Each planet of a gearhead's output stage needs an axle. Positions are from the carrier's rear face, s = 0, positive toward the planet.

- The steel carrier is 5.5 mm thick, with a through hole reamed to 4.97 mm. Its front face must stay flush.
- Then come a thrust plate 0.5 mm thick, a needle roller and cage set 5 × 8 × 10 that runs directly on the axle from s = 0.55 to 10.55, and a loose plate with a 5.1 mm hole from s = 10.6 to 12.1.
- The next rotating part is nominally at s = 12.3 and can drift against the loose plate, so the axle must not stand out past that plate.
- The stage carries 14.7 N m at its peak through three planets, 13.425 mm off the axis.
- The planet turns at about 440 r/min, in grease for life.
- Quantity: 18,000 a year.

Each axle takes 14.7 / (3 × 0.0134) = 365 N, centred 5.55 mm out from the carrier. On a 5 mm section that bends at 165 MPa, if the planets share equally.

The needles roll straight on the surface, so the pin is its own inner race. That calls for 100Cr6, turned, hardened and ground.

At 5.00 mm it is 0.03 mm over the carrier's hole and holds by its press fit alone. The length of 17.5 mm runs from flush with the carrier's front to s = 12.0. That supports the loose plate over 1.1 mm at full diameter, and the pin does not stand out past the plate even when the planet's end play is pushed forward. Both ends have a 0.3 mm chamfer, so either one can lead into the hole.

CAD program (CadQuery, mm):

```python
"""Second pin, the axle of an output-stage planet.

Its z = 0 is the end flush with the carrier's front, at s = -5.5, and z runs toward the planet.
"""

import cadquery as cq

EDGE = 0.3  # chamfer of small seats and plain edges
PIN_D = 5
SECOND_FACE = 10
OUTPUT_CARRIER_T = 5.5
THRUST_T = 0.5
KEEPER_T = 1.5
SECOND_STAGE_L = THRUST_T + SECOND_FACE + KEEPER_T
SECOND_PIN_L = OUTPUT_CARRIER_T + SECOND_STAGE_L

result = (
    cq.Workplane("XY")
    .circle(PIN_D / 2)
    .extrude(SECOND_PIN_L)
    .faces("<Z or >Z")
    .edges()
    .chamfer(EDGE)
)
```
